In the frame of a robot's tower, this rail ties two uprights together, at the front and at the rear, on three levels. The uprights are 20 mm square slotted profile, with a 6 mm slot in each face, and their facing sides are 225 mm apart. At each of the three levels a 4 mm hole runs through the upright in line with the rail, for a hex key. Taking the rail's middle as datum, a deck must be fastened on top at 90 mm to the robot's right and 16 mm to its left on the lowest level, and a lid at 60 mm to each side on the highest. When someone pushes the tower sideways with 100 N, each end of a rail sees up to about 15 N m. It sits indoors behind a skin. With six in a robot, 600 are needed a year.

I use the same 20 × 20 mm slotted profile as the uprights. Its slots take nuts anywhere along the length, so one rail serves every level without extra holes. It is sawn to 225 mm, and each end of the core hole is tapped M5, 16 mm deep, in a jig.

One central screw per end has to hold 15 N m. Its button head lies in the upright's slot, and a 3 mm key reaches it through the upright's hole. Tightened to 3 N m, an M5 screw pulls with about 3 / (0.2 × 0.005) = 3,000 N. Acting 10 mm from the rail's edge, that resists 30 N m before the rail tips over its edge. A corner bracket would add parts and fill the slots.

The ends must be sawn square, because they set the uprights parallel. The aluminium stays bare, since it is hidden and dry.

The part in OpenSCAD (millimetres):

```openscad
// Cross rail. The origin is its middle; its length runs along Z, and Y points up once it is fitted.

$fn = 96;
eps = 0.01;

SIDES = [1, -1];
TAP_DRILL_M5 = 4.2;
TOWER_W = 270;
SKIN_T = 2.5;
PROFILE = 20;
SLOT_W = 6.2;
SLOT_LIP = 1.6;
SLOT_WIDE = 11;
SLOT_KNEE = 3.3;
SLOT_DEEP = 6;
PROFILE_R = 1.5;
PROFILE_THREAD = 16;
UPRIGHT_X = TOWER_W / 2 - SKIN_T - PROFILE / 2;
CROSS_RAIL_L = 2 * UPRIGHT_X - PROFILE;

// 20 x 20 frame profile, slot 6, with a core hole for M5.
module profile_section() {
    face = PROFILE / 2;
    floor_y = SLOT_WIDE / 2 - (SLOT_DEEP - SLOT_KNEE);
    half = [
        [face + eps, SLOT_W / 2],
        [face - SLOT_LIP, SLOT_W / 2],
        [face - SLOT_LIP, SLOT_WIDE / 2],
        [face - SLOT_KNEE, SLOT_WIDE / 2],
        [face - SLOT_DEEP, floor_y]
    ];
    difference() {
        offset(r = PROFILE_R)
            square(PROFILE - 2 * PROFILE_R, center = true);
        for (a = [0 : 90 : 270])
            rotate(a)
                polygon(concat(half, [for (i = [len(half) - 1 : -1 : 0]) [half[i][0], -half[i][1]]]));
        circle(d = TAP_DRILL_M5);
    }
}

module rail(length) {
    difference() {
        linear_extrude(height = length, center = true)
            profile_section();
        // M5 thread holes, PROFILE_THREAD deep from each end
        for (s = SIDES)
            translate([0, 0, s * length / 2])
                cylinder(d = 5, h = 2 * PROFILE_THREAD, center = true);
    }
}

rail(CROSS_RAIL_L);
```
